- Job: guides a battery pack as it slides into the tail of a tracked robot, and holds it there on rough ground.
- Datum: sill of the hatch opening, z = 0, on the pack's centreline.
- Pack: 23 kg and 203.8 mm wide. Its underside slides at z = 0. The batteries' tops lie at z = 166.9 and reach 97.5 mm to each side.
- The opening is 206 mm wide.
- End walls: a tail plate and a bulkhead of aluminium 5052, with 305.5 mm between their faces. There is no support between them.
- Load: the pack at 3 g, down or up, shared by two runners.
- Environment: dry bay, some battery fumes.
- Four in each robot, two under the pack and two over it: 120 a year.

One stock section can do all four corners. An equal angle carries the pack on one leg and guides its side with the other, so I saw 15.875 x 3.175 mm angle to 305.5 mm and weld its ends to the two walls. 6061 is stocked as angle and welds to 5052.

With the inner faces 206 mm apart, the pack has 1.1 mm of play on each side. The lower legs lie level with the sill, so the pack slides in without a step. Turned over, the same angle sits 1 mm above the batteries and laps their edges by 7 mm, which stops the pack from jumping.

At 3 g each runner takes 338 N. Over 305.5 mm that is 12.9 N m, or 70 MPa on a section modulus of 185 mm³ if the angle bent only up and down. With nothing to hold it sideways between the walls, it bends that way too, and the edge of its upright leg sees 92 MPa. 6061-T6 yields at about 240 MPa, but at only about 105 MPa beside the welds. The most that the load can bring there, with one end held stiff and the other free to turn, is the same 12.9 N m and 92 MPa, so the section is strong enough. The part needs no holes and no machining.

The part in CadQuery (millimetres):

```python
"""Pack runner, drawn as one of the lower two. The origin lies on the outer corner of its heel, halfway along:
3.175 mm below the sill and 106.175 mm beside the pack's centreline, toward which y points. z is up."""

import cadquery as cq

T_WEB = 6.35
TAIL_X = -555
REAR_BULKHEAD_X = -240
RUNNER_W, RUNNER_T, RUNNER_L = 15.875, 3.175, REAR_BULKHEAD_X - T_WEB / 2 - TAIL_X - T_WEB
FRONT = "YZ"


def make_pack_runner():
    return (
        cq.Workplane(FRONT)
        .polyline([(0, 0), (RUNNER_W, 0), (RUNNER_W, RUNNER_T), (RUNNER_T, RUNNER_T), (RUNNER_T, RUNNER_W), (0, RUNNER_W)])
        .close()
        .extrude(RUNNER_L / 2, both=True)
    )


result = make_pack_runner()
```
